Four charge lamps on a circuit board must be seen through the lid of a toy's control box. Use the lid's underside, above the middle of the lamp row, as datum. The lid is 1.6 mm thick and has four round holes of 1.5 mm, in line at 2.7 mm spacing, each straight above its lamp. The board's face lies 5.2 mm below the datum; keep 1.5 mm above it free for the lamps.

There is room for 7 mm along the row each way from the middle. The piece stays in the lid for good, put in from below, and nothing should stand proud for fingers to catch. It bears no load. The box is used indoors and may be dropped. We need 10,000 a year.

Four loose rods of this size would be fiddly to place, so I join them by one bar that a worker can hold. The bar is 12 × 2.4 mm and 0.8 mm thick. Below it each rod goes on to 3.4 mm under the lid, which brings its foot within 1.8 mm of the board and leaves the lamps their room.

Four rods of 1.3 mm rise from it at 2.7 mm spacing. They have 0.1 mm of play all round in the lid's holes and are 1.6 mm long, so they end flush with the outside. The bar's top lies flat against the lid and gives a face for glue.

Clear polycarbonate carries the light and survives a drop. The price of a shared bar is that light strays into the neighbouring rods, and through a bar 3.4 mm deep it would be too much. Take a lamp 0.6 mm high that shines widely: its light would cross 1.2 mm of air and 3.4 mm of polycarbonate (index 1.58), which spread it like 1.2 + 3.4 / 1.58 = 3.4 mm of air. The next rod, 2.7 mm aside, would then get roughly (3.4² / (3.4² + 2.7²))² = 0.4 of the light that the lamp's own rod gets. Seen at a slant, an unlit lamp would look lit, and the charge could be misread.

So the bar is thin, and the rods stand apart below it. They have the bar's draft, from 1.3 mm thick at the lid to 1.2 mm at the foot. The foot of the next rod then catches only about (1.2² / (1.2² + 2.7²))² = 0.03 of the light, a faint glow that I accept.

The injection mould parts at the bar's top. The bar and the rods below it narrow downward for release, and the gate is at the bar's end, hidden under the lid.

The part in build123d (millimetres):

```python
"""Light guide. From the lid's underside: a thin bar over the four charge lamps, and a rod through it for each."""

from build123d import *

DRAFT = 0.7
WALL = 1.6
PORT_PITCH = 13
LAMPS, LAMP_PITCH, LAMP_D = (-19.9, -19), 2.7, 1.5
GUIDE = (12, 2.4, 0.8)  # thin, so that little light strays along it
ROD_DEPTH = 3.4  # from the lid's underside to the rods' feet
LOW = (Align.CENTER, Align.CENTER, Align.MIN)
PORT_ROW = [(n - 1.5) * PORT_PITCH for n in range(4)]
LAMP_SPOTS = [(LAMPS[0] + x / PORT_PITCH * LAMP_PITCH, LAMPS[1]) for x in PORT_ROW]


def block(length, width, height, draft=DRAFT, corner=0):
    """A rib or pocket that narrows as it rises from z = 0."""
    with BuildPart() as solid:
        with BuildSketch():
            RectangleRounded(length, width, corner) if corner else Rectangle(length, width)
        extrude(amount=height, taper=draft)
    return solid.part


def post(diameter, height, draft=DRAFT):
    """A round rod that narrows as it rises from z = 0."""
    with BuildPart() as rod:
        with BuildSketch():
            Circle(diameter / 2)
        extrude(amount=height, taper=draft)
    return rod.part


with BuildPart() as guide:
    add(block(*GUIDE), rotation=(180, 0, 0))
    with Locations(*[(x - LAMPS[0], 0) for x, _ in LAMP_SPOTS]):
        add(post(LAMP_D - 0.2, ROD_DEPTH), rotation=(180, 0, 0))  # down through the bar, toward the lamp
        Cylinder(LAMP_D / 2 - 0.1, WALL, align=LOW)

result = guide.part
```
